Please design the support that ties the side of a robot's plastic hood to the deck beneath it. Two are used on one side of the hood, so 200 a year.

Zero is where the hood's inner face would meet the deck's top. From there the hood leans inward by 8.5° as it rises. An M4 screw comes through the hood 101.7 mm above the deck, square to its face. The deck has two M4 threads, 26 and 38 mm inboard of zero. A notched block on the hood's inside, 32.5 mm wide between its cheeks, drops over the top of your part and guides the hood down until the screw meets its thread. The block's stop is 12 mm above the screw, measured upright.

Shoppers lean on the hood; allow 50 N sideways on each support. The hood is lifted off for service, with no access from inside.

Nobody can hold a nut inside the closed hood, so the bracket has to carry the thread itself. It is laser-cut from 3.42 mm mild steel, bent once and powder coated. A 5.4 mm hole takes a pressed-in M4 nut.

The upright leans by 8.5° with the hood, so the screw pulls face to face. It ends 12 mm above the screw, where the guide block comes to rest. It is 32 mm wide, a quarter of a millimetre free on each side of the notch, and 4 mm corner radii lead the block on.

The foot is 45 mm long with two 4.5 mm holes. The worst section is at the first of them: 50 N × 102 mm is 5.1 N·m, over 54 mm³, about 95 MPa. Steel of 235 MPa yield leaves room for a harder shove.

CAD program (OpenSCAD, mm):

```openscad
// Side hood bracket.

$fn = 96;

HOOD_SIDE_LEAN = 8.5;
HOOD_SCREW_Z = 718;
HOOD_BRACKET_W = 32;
HOOD_BRACKET_TIP = 12;
PAN_T = 3.42;
DECK_T = 6.35;
UPPER_Z = 610;
UPPER_TOP = UPPER_Z + DECK_T;
CLEAR_4 = 4.5;
CLINCH_4 = 5.4;  // hole

HOOD_FOOT_HOLES = [[0, -26], [0, -38]];
FOOT = 45;
EYE_HIGH = HOOD_SCREW_Z - UPPER_TOP;
HIGH = EYE_HIGH + HOOD_BRACKET_TIP;
BEND_R = 4;  // inside
TIP_R = 4;
eps = 0.01;

function arc(center, r, from, to, steps = 32) =
    [for (i = [0:steps]) let (a = from + (to - from) * i / steps) center + r * [cos(a), sin(a)]];

// The sheet from the side: a foot, a bend and a leaning upright.
module angle_profile(foot, high, lean, t, radius) {
    tip = [-high * tan(lean), high];
    center = [-(radius + t) * tan((90 + lean) / 2), radius + t];
    polygon(concat(
        [[-foot, 0]],
        arc(center, radius + t, -90, lean),
        [tip, tip - t * [cos(lean), sin(lean)]],
        arc(center, radius, lean, -90),
        [[-foot, t]]
    ));
}

// A strip of sheet, bent along its line.
module folded() {
    rotate([90, 0, 90])
        linear_extrude(HOOD_BRACKET_W, center = true)
            angle_profile(FOOT, HIGH, HOOD_SIDE_LEAN, PAN_T, BEND_R);
}

// A place on the outer face of the upright, with Y up the sheet and Z into it.
module on_upright(high) {
    translate([0, -high * tan(HOOD_SIDE_LEAN), high])
        rotate([90 + HOOD_SIDE_LEAN, 0, 0])
            children();
}

// Rounds the corners at the end of a strip that points along Y.
module round_tip(width, t, r) {
    for (side = [0, 1])
        mirror([side, 0, 0])
            translate([width / 2 - r, -r, -eps])
                linear_extrude(t + 2 * eps)
                    difference() {
                        square(r + eps);
                        circle(r);
                    }
}

// Plain holes, through the sheet.
module pierce(d, deep) {
    translate([0, 0, -eps])
        cylinder(d = d, h = deep + 2 * eps);
}

difference() {
    folded();

    translate([0, -FOOT, 0])
        rotate([0, 0, 180])
            round_tip(HOOD_BRACKET_W, PAN_T, TIP_R);
    on_upright(HIGH)
        round_tip(HOOD_BRACKET_W, PAN_T, TIP_R);

    for (p = HOOD_FOOT_HOLES)
        translate(p)
            pierce(CLEAR_4, PAN_T);
    on_upright(EYE_HIGH)
        pierce(CLINCH_4, PAN_T);
}
```
